We need the worm wheel of a valve drive: 40:1, 200 N·m, running in oil. Heights are from the worm's axis.

The steel worm has one right-hand start, module 2.5, 20° pressure angle, 30 mm pitch diameter and 7.88 mm lead. Its axis passes 65.18 mm from the wheel's. The wheel runs free on a 51.92 mm journal, on a collar at −11 mm. A snap ring, 55.4 mm across, holds it down from 10.3 to 11.8 mm.

Above sits a sliding clutch, 72 mm across. Its body rests on the wheel at 17.5 mm and its two dogs, 20 mm wide, reach down to 12 mm. The motor must turn the wheel about 10° either way before it meets them, to strike a stuck valve loose.

In hand drive a 3 mm latch plate stands on the wheel at 11 mm, 36 to 39 mm from the axis. The wheel must knock it over when the motor starts.

No cutter can be bought specially for this gear. Quantity: 300 a year.

The wheel has to mesh fully with its worm, drive the clutch with lost motion and trip the latch. Aluminium bronze runs well on the steel worm.

A worm wheel is normally hobbed with a cutter matched to its worm, which is ruled out here. The blank is turned and its 40 teeth are milled on five axes to the form that the worm generates, with 0.2 mm of backlash. The rim is throated, so the worm touches across the whole 22 mm face. At the 50 mm pitch radius the teeth carry 200 / 0.05 = 4 kN.

A 72 mm hub rises to 17.5 mm as a rest for the clutch. Inside, a 58 mm recess clears the snap ring. Two slots 20.3 mm wide, crossed at ±10°, give the dogs their free travel and still meet them on flat flanks.

The slots run out to the rim 0.5 mm below the wheel's face. That leaves a step, which catches the latch's foot and kicks it over.

The model, in CadQuery:

```python
"""Worm wheel."""

import cadquery as cq
from math import atan2, cos, hypot, pi, radians, sin, sqrt, tan

DOG_W = 20
DOG_PLAY = 0.3
KICK = 0.5
LOST_MOTION = 10  # degrees each way: the motor starts free, then strikes the valve loose
MODULE = 2.5
WHEEL_TEETH = 40
HELIX = 4.8
WORM_D = 30
WHEEL_W = 22
WHEEL_RIM = 107
SHAFT_D = 52
SNAP_Z = 10.3
SNAP_D = 55.4
CLUTCH_D = 72
CLUTCH_Z = 17.5
WHEEL_D, WORM_LEAD = MODULE * WHEEL_TEETH / cos(radians(HELIX)), pi * MODULE / cos(radians(HELIX))
WORM_Y = (WHEEL_D + WORM_D) / 2


def turned(outside, inside):
    """A solid about z. Both profiles rise, as (diameter, height)."""
    outline = [(d / 2, z) for d, z in outside + inside[::-1]]
    return cq.Workplane("XZ").polyline(outline).close().revolve(360, (0, 0, 0), (0, 1, 0))


def plain(d, start, end):
    return [(d, start), (d, end)]


def dog_slot(z, h, angle=0):
    return (
        cq.Workplane("XY", origin=(0, 0, z))
        .box(120, DOG_W + DOG_PLAY, h, centered=(True, True, False))
        .rotate((0, 0, 0), (0, 0, 1), angle)
    )


WHEEL_BORE = [(SHAFT_D + 1, -WHEEL_W / 2), *plain(SHAFT_D, 0.5 - WHEEL_W / 2, SNAP_Z - 0.2), *plain(SNAP_D + 2.6, SNAP_Z - 0.2, CLUTCH_Z)]
WHEEL_BLANK, THROAT_R = plain(WHEEL_RIM, -WHEEL_W / 2, WHEEL_W / 2) + plain(CLUTCH_D, WHEEL_W / 2, CLUTCH_Z), WORM_D / 2 - MODULE


def tooth_gap(z):
    """The gap that the worm's thread generates in the wheel at height z, with 0.2 of backlash."""
    rise, slope, tip = WORM_LEAD / 2 / pi, tan(radians(20)), sqrt((WORM_D / 2 + 1.25 * MODULE) ** 2 - z ** 2)

    def touched(u, side):
        r = hypot(u, z)
        along = side * (WORM_LEAD / 4 + 0.1 - (r - WORM_D / 2) * slope) - rise * atan2(z, u)
        contact = side and (WORM_D / 2 - u) / (rise * z / r ** 2 - side * slope * u / r)
        turn, y = 2 * (contact - along) / WHEEL_D, WORM_Y - u
        return contact * cos(turn) - y * sin(turn), contact * sin(turn) + y * cos(turn)

    a, b = ([touched(tip + (THROAT_R - 1.2 - tip) * k / 4, side) for k in range(5)] for side in (-1, 1))
    return (
        cq.Workplane("XY", origin=(0, 0, z))
        .moveTo(*a[0])
        .spline(a[1:], includeCurrent=True)
        .lineTo(*b[-1])
        .spline(b[-2::-1], includeCurrent=True)
        .threePointArc(touched(tip, 0), a[0])
        .close()
        .val()
    )


gap = cq.Solid.makeLoft([tooth_gap(k * (WHEEL_W + 1) / 6) for k in range(-3, 4)])
gaps = (
    cq.Workplane("XY")
    .polarArray(0, 180 / WHEEL_TEETH, 360, WHEEL_TEETH)
    .eachpoint(lambda loc: gap.moved(loc))
)
wheel = (
    turned(WHEEL_BLANK, WHEEL_BORE)
    .cut(cq.Workplane(obj=cq.Solid.makeTorus(WORM_Y, THROAT_R)))
    .cut(gaps)
)
for angle in -LOST_MOTION, LOST_MOTION:  # each flank meets its dog flat, and runs on as a step that kicks the latch over
    wheel = wheel.cut(dog_slot(WHEEL_W / 2 - KICK, 10, angle))

result = wheel
```
